We need the sleeve on which a reactor coil is wound, and which later insulates that coil from its earthed core limb. Datum is the limb's centre. The wrapped limb measures 37 mm across and 75 mm front to rear, and the finished coil is lowered over it.

At the rear the sleeve lies against the limb. At the front, wedges need 10 mm between limb and sleeve. Copper foil 0.9 mm thick is wound tightly round the outside; with its edge insulation the winding is 150 mm high. The coil leaves room for a sleeve up to 41 mm wide and 88 mm deep.

Winding to limb is tested at 3,000 V for 60 s. Working temperature is about 125 °C. Yearly need: 3,000.

A closed tube has no seam for a voltage to creep through, so I saw the former from rectangular filament-wound glass tube, ordered as class H for the 125 °C. One section at one length needs no mould.

The wall is 1.5 mm: 3,000 V across it is 2 kV/mm, modest for epoxy glass. It isn't stiff enough to wind on by itself: the foil's pull would buckle the long flat sides, so a mandrel must fill the bore during winding. Inside, 38 mm leaves 0.5 mm each side of the limb for lowering the coil. The inner depth is 75 + 10 = 85 mm. That makes the outside 41 x 88 mm, with its centre 5 mm in front of the limb's.

The outer corners have a 2 mm radius, about twice the foil's thickness, so the foil bends round without cracking. The length equals the winding's 150 mm, so all of it is backed.

The part in CadQuery (millimetres):

```python
"""Former. The tube on which the foil is wound, and its insulation to earth."""

import cadquery as cq

LIMB_W = 36
STACK = 70
PULL_T = 2
FRAME_Y = STACK / 2 + PULL_T
WRAP_T = 0.5
WRAP_W, WRAP_Y = LIMB_W + 2 * WRAP_T, FRAME_Y + WRAP_T
FORMER_T, FORMER_R, FORMER_PLAY = 1.5, 2, 0.5
FORMER_W = WRAP_W + 2 * (FORMER_PLAY + FORMER_T)
FOIL_W = 140
MARGIN = 5  # aramid edge strips, as thick as the foils and wound in beside them, make both ends solid
WINDING_H = FOIL_W + 2 * MARGIN
BAR_T = 5
START_Y = WRAP_Y + FORMER_T
WEDGE_ROOM = 2 * BAR_T
FORMER_D, FORMER_Y = 2 * START_Y + WEDGE_ROOM, -WEDGE_ROOM / 2

bore = (
    cq.Workplane("XY", origin=(0, FORMER_Y, 0))
    .rect(FORMER_W - 2 * FORMER_T, FORMER_D - 2 * FORMER_T)
    .extrude(WINDING_H)
    .edges("|Z")
    .fillet(FORMER_R - FORMER_T)
)

result = (
    cq.Workplane("XY", origin=(0, FORMER_Y, 0))
    .rect(FORMER_W, FORMER_D)
    .extrude(WINDING_H)
    .edges("|Z")
    .fillet(FORMER_R)
    .cut(bore)
)
```
